The palm presses on this cap at every stroke of a bottle-top dispenser, with up to 30 N. It closes the head of the sliding sleeve, which is 50 mm across with a flat top face, the datum. Inside the head a mount stands up with a rim 46.4 mm across; below the rim is a groove 45.2 mm across, whose upper flank slopes at 45° from 3.4 to 4.0 mm above the datum. The piston rod ends 11.5 mm up on the axis and may be raised another 3 mm in calibration. Laboratories take the cap off for that, with a small screwdriver at most, and snap it back on. It must look tidy and bear splashes of reagent. Plan for 20,000 a year.

A cap that snaps on and comes off again needs a springy material and sloped catches; moulded PP gives both.

Its lower edge, 49.6 mm across, stands directly on the sleeve's top face. The palm's force therefore goes into the sleeve and not through the catches. Three short beads reach 0.3 mm under the mount's rim. Their 45° backs match the groove's flank, so they draw the cap down when it is on and ride out when it is prised up. Square catches would hold harder but would not let go.

A notch in the lower edge, 8 mm wide and 1.5 mm high, takes the screwdriver. It lies beside one bead, where the lift does most.

The top is a shallow dome, 17 mm high and 2 mm thick at the centre. That leaves 3.5 mm above the rod's end, enough for the calibration range. The sloping shoulder and rounded edge are easy on the palm.

The model, in FreeCAD:

```python
"""Cap."""

import math

import FreeCAD as App
import Part
from FreeCAD import Vector

MOUNT_R = 23.2
CAP_BEAD = 4
CAP_CATCH = 0.3
CAP_R, CAP_BAND, CAP_TOP_R, CAP_EDGE, CAP_H = 24.8, 8.8, 18, 15.4, 17
PRY_TURN, PRY_W, PRY_H = 50, 8, 1.5

SIDE_R, CORNER_R = 30, 3
ORIGIN, AXIS = Vector(0, 0, 0), Vector(0, 0, 1)

inside, bead, ring = MOUNT_R + 0.25, MOUNT_R - CAP_CATCH, CAP_TOP_R - 2.5
rise = CAP_H - CAP_EDGE - 0.2
dome_r = (ring**2 + rise**2) / (2 * rise)  # level at the axis


def arc(start, end, centre):
    """The short arc from start to end about centre."""
    middle = (start - centre) + (end - centre)
    middle.normalize()
    return Part.Arc(start, centre + middle * (start - centre).Length, end).toShape()


band = Vector(CAP_R - 0.15, 0, CAP_BAND)
corner = Vector(CAP_TOP_R, 0, CAP_EDGE)
step = Vector(ring, 0, CAP_EDGE + 0.2)
top = Vector(0, 0, CAP_H)

# Centre of the bulging side
chord = corner - band
inward = Vector(-chord.z, 0, chord.x)
inward.normalize()
side_centre = (band + corner) * 0.5 + inward * math.sqrt(SIDE_R**2 - (chord.Length / 2) ** 2)

# Round the corner between the side and the rim of the top
along = step - corner
along.normalize()
down = Vector(-along.z, 0, along.x)
offset = corner + down * CORNER_R - side_centre
reach = offset.dot(along)
shift = -reach - math.sqrt(reach**2 - offset.dot(offset) + (SIDE_R - CORNER_R) ** 2)
corner_centre = corner + down * CORNER_R + along * shift
on_rim = corner_centre - down * CORNER_R
on_side = side_centre + (corner_centre - side_centre) * (SIDE_R / (SIDE_R - CORNER_R))

outline = Part.makePolygon(
    [
        top,
        Vector(0, 0, CAP_H - 2),
        Vector(CAP_TOP_R - 1, 0, CAP_EDGE - 1.7),
        Vector(inside - 0.1, 0, CAP_BAND - 1.2),
        Vector(inside + 0.05, 0, 0),
        Vector(CAP_R, 0, 0),
        band,
    ]
)
profile = Part.Wire(
    outline.Edges
    + [
        arc(band, on_side, side_centre),
        arc(on_side, on_rim, corner_centre),
        Part.LineSegment(on_rim, step).toShape(),
        arc(step, top, Vector(0, 0, CAP_H - dome_r)),
    ]
)
cap = Part.Face(profile).revolve(ORIGIN, AXIS, 360)

# Three short beads with 45 degree backs draw the cap down; a notch at the back, beside one, lets it be prised off
back = [(radius, CAP_BEAD + radius - MOUNT_R) for radius in (bead, inside + 0.3)]
points = [(inside + 0.3, CAP_BEAD - 2.4), (bead, CAP_BEAD - 0.8), *back]
section = Part.makePolygon([Vector(x, 0, z) for x, z in points + points[:1]])
catch = Part.Face(section).revolve(ORIGIN, AXIS, 20)
for turn in (0, 120, 240):
    cap = cap.fuse(catch.rotated(ORIGIN, AXIS, PRY_TURN - 32 + turn))

notch = Part.makeBox(5, PRY_W, PRY_H, Vector(CAP_R - 5 / 2, -PRY_W / 2, 0))
cap = cap.cut(notch.rotated(ORIGIN, AXIS, PRY_TURN))

result = cap
Part.show(result)
```
